A gearbox stands upright on a robot carriage and drives it along a rack through a pinion below the deck. Design what holds the gearbox to the deck and lets a fitter set the mesh.

From the pinion's axis, with x along the track and y across it: the gearbox has a 110 square flange, an 80 mm pilot that reaches 46 below it, and M8 clearance holes at ±46 both ways. The deck is 20 mm steel. Its window is 88 wide in x and runs from y = -48 to 68. Threads can be put anywhere else in it.

The pinion's teeth run 65 below the deck's top. They are helical, and push with up to 5 kN along the track, 1.9 kN away from the rack, and 1.8 kN up or down with the direction of drive. The mesh needs 3 mm of adjustment each way. 120 a year.

Setting the mesh means sliding the whole gearbox across the track and then clamping it hard. A flat plate with four slots does that. The slots are 12 wide for M10 screws, allow 3 mm each way in y, and sit at x = ±38, y = ±85, past the ends of the deck's window. Four M10 of class 10.9 at about 40 kN with friction of 0.12 hold 19 kN against the 5.4 kN that the two level tooth forces make together. The 1.8 kN upward takes only about 1% off the clamping.

Each screw needs a thick washer, 25 across and 4 thick. A bare 16 mm head would bear on only 31 mm² beside the slot, at some 1,300 N/mm², and sink into the plate. The washer bears on 306 mm², at 130 N/mm².

The plate is 120 x 220, which leaves 16 mm of metal outside each slot. At 15 thick it takes 12 mm of thread from the gearbox's M8 screws, and their ends stay 3 above the deck, so it still lies flat.

It is laser cut from S235. The 80 mm seat is bored, since a laser edge can't centre a gearbox, and the M8 threads are cut in the same set-up.

The part in build123d (millimetres):

```python
"""Drive plate."""

import math
from collections import namedtuple
from build123d import *

X, Y, Z = (1, 0, 0), (0, 1, 0), (0, 0, 1)
NZ = (0, 0, -1)
CUT = Mode.SUBTRACT
PITCH = {3: 0.5, 4: 0.7, 5: 0.8, 6: 1, 8: 1.25, 10: 1.5, 12: 1.75, 16: 2, 20: 2.5, 22: 1.5, 24: 1.5, 30: 1.5}
CLEARANCE = {3: 3.4, 4: 4.5, 5: 5.5, 6: 6.6, 8: 9, 10: 11, 12: 13.5, 16: 17.5}
COUNTERBORE = {3: 6.5, 4: 8, 5: 10, 6: 11, 8: 15, 10: 18, 12: 20, 16: 26}
COUNTERSINK = 2.25  # times the thread, for the head of ISO 10642
LEAD_IN = 0.5  # chamfer at the mouth of every seat
Cut = namedtuple("Cut", "kind way spots d depth through sink outline", defaults=(0, 0, False, 0, None))


def passing(m, depth, way, spots, sink=0):
    """Clearance holes for screws of thread m, counterbored sink deep."""
    return Cut("pass", way, spots, m, depth, True, sink)


def tapped(m, depth, way, spots, through=False):
    return Cut("tap", way, spots, m, depth, through)


def seat(d, depth, way, spot, through=False):
    """A bored H7 seat with a lead-in."""
    return Cut("seat", way, [spot], d, depth, through)


def point(axis, level, u=0, v=0):
    """The point at level on the x, y or z axis, with u and v on the other two in their order."""
    return (level, u, v) if axis[0] else (u, level, v) if axis[1] else (u, v, level)


def grid(axis, level, us, vs):
    return [point(axis, level, u, v) for u in us for v in vs]


def pair(half, middle=0):
    return middle - half, middle + half


DRIVE_PLATE, DRIVE_SLOTS, DRIVE_SLOT_TRAVEL = (120, 220, 15), ((-38, 38), (-85, 85)), 3
GEARBOX_BOLTS = 46
GEARBOX_PILOT = 80
DRIVE_PLATE_HOLES = passing(10, DRIVE_PLATE[2], NZ, grid(Z, DRIVE_PLATE[2], *DRIVE_SLOTS))
DRIVE_PLATE_CUTS = [seat(GEARBOX_PILOT, DRIVE_PLATE[2], NZ, (0, 0, DRIVE_PLATE[2]), True), tapped(8, DRIVE_PLATE[2], NZ, grid(Z, DRIVE_PLATE[2], pair(GEARBOX_BOLTS), pair(GEARBOX_BOLTS)), True)]


def across(axis, level):
    """The sketch plane across an axis, whose coordinates are those of point()."""
    return Plane.YZ.offset(level) if axis[0] else Plane.XZ.offset(-level) if axis[1] else Plane.XY.offset(level)


def along(spot, way, spin=0):
    """The place at spot whose own z points along way."""
    return Location(Plane(spot, x_dir=Y if way[0] else X, z_dir=way)) * Rot(0, 0, spin)


def rounded(corners):
    """A polygon through corners (u, v) or (u, v, radius)."""
    bends = []
    for before, (u, v, *r), after in zip(corners[-1:] + corners[:-1], corners, corners[1:] + corners[:1]):
        here = Vector(u, v)
        back, on = (Vector(*before[:2]) - here).normalized(), (Vector(*after[:2]) - here).normalized()
        half = math.radians(back.get_angle(on)) / 2
        r = r[0] if r else 0
        bends.append((here + back * (r / math.tan(half)), here + (back + on).normalized() * (r / math.sin(half) - r), here + on * (r / math.tan(half))))
    edges = []
    for (start, middle, end), following in zip(bends, bends[1:] + bends[:1]):
        if (end - start).length > 1e-6:
            edges.append(Edge.make_three_point_arc(start, middle, end))
        if (following[0] - end).length > 1e-6:
            edges.append(Edge.make_line(end, following[0]))
    return Face(Wire(edges))


def hull(circles, inset=0):
    """The outline that runs anticlockwise round circles (u, v, radius); a negative radius makes a hollow flank."""
    circles = [(Vector(u, v), r - inset) for u, v, r in circles]
    if len(circles) == 1:
        return Face(Wire.make_circle(circles[0][1], Plane(circles[0][0])))
    normals = []
    for (a, ra), (b, rb) in zip(circles, circles[1:] + circles[:1]):
        normals.append(math.atan2((b - a).Y, (b - a).X) - math.acos((ra - rb) / (b - a).length))
    rim = lambda k, turn: circles[k][0] + Vector(math.cos(turn), math.sin(turn)) * circles[k][1]
    edges = []
    for k, leaving in enumerate(normals):
        sweep = (leaving - normals[k - 1]) % math.tau - (math.tau if circles[k][1] < 0 else 0)
        edges.append(Edge.make_three_point_arc(rim(k, normals[k - 1]), rim(k, normals[k - 1] + sweep / 2), rim(k, leaving)))
        edges.append(Edge.make_line(rim(k, leaving), rim((k + 1) % len(circles), leaving)))
    return Face(Wire(edges))


def pad(sketch, axis, start, end, mode=Mode.ADD):
    """Extrudes a sketch along an axis, from one level to another."""
    extrude(across(axis, start) * sketch, amount=end - start, dir=axis, mode=mode)


def hole_diameter(cut):
    return CLEARANCE[cut.d] if cut.kind in ("pass", "countersunk") else cut.d


def pilot_depth(cut):
    """A blind tapped hole is drilled two and a half pitches deeper than its thread."""
    return cut.depth + (0 if cut.through else 2.5 * PITCH[cut.d])


def machine(*cuts):
    """Takes holes, seats, pockets and faces out of the part that is being built."""
    for cut in cuts:
        axis = tuple(abs(v) for v in cut.way)
        level, sense = Vector(cut.spots[0]).dot(Vector(axis)), sum(cut.way)
        if cut.kind == "face":
            split(bisect_by=Plane(cut.spots[0], z_dir=cut.way), keep=Keep.TOP)
        elif cut.kind == "pocket":
            pad(hull(cut.outline), axis, *sorted((level, level + sense * cut.depth)), CUT)
        else:
            r = hole_diameter(cut) / 2
            mouth = [(r, 0)]
            if cut.sink:
                mouth = [(COUNTERBORE[cut.d] / 2, 0), (COUNTERBORE[cut.d] / 2, cut.sink), (r, cut.sink)]
            if cut.kind == "countersunk":
                mouth = [(COUNTERSINK * cut.d / 2, 0), (r, COUNTERSINK * cut.d / 2 - r)]
            if cut.kind == "seat":
                mouth = [(r + LEAD_IN, 0), (r, LEAD_IN)]
            floor = [(r, cut.depth), (0, cut.depth)]
            if cut.kind == "tap" and not cut.through:
                core = (cut.d - PITCH[cut.d]) / 2
                floor = [(r, cut.depth), (core, cut.depth), (core, pilot_depth(cut)), (0, pilot_depth(cut))]
            tool = Solid.revolve(Plane.XZ * rounded([(0, 0), *mouth, *floor]), 360, Axis.Z)
            add([along(spot, cut.way) * tool for spot in cut.spots], mode=CUT)


with BuildPart() as plate:
    with BuildSketch():
        RectangleRounded(*DRIVE_PLATE[:2], 8)
        with Locations(*[spot[:2] for spot in DRIVE_PLATE_HOLES.spots]):
            SlotCenterToCenter(2 * DRIVE_SLOT_TRAVEL, CLEARANCE[10] + 1, rotation=90, mode=CUT)
    extrude(amount=DRIVE_PLATE[2])
    machine(*DRIVE_PLATE_CUTS)

result = plate.part
```
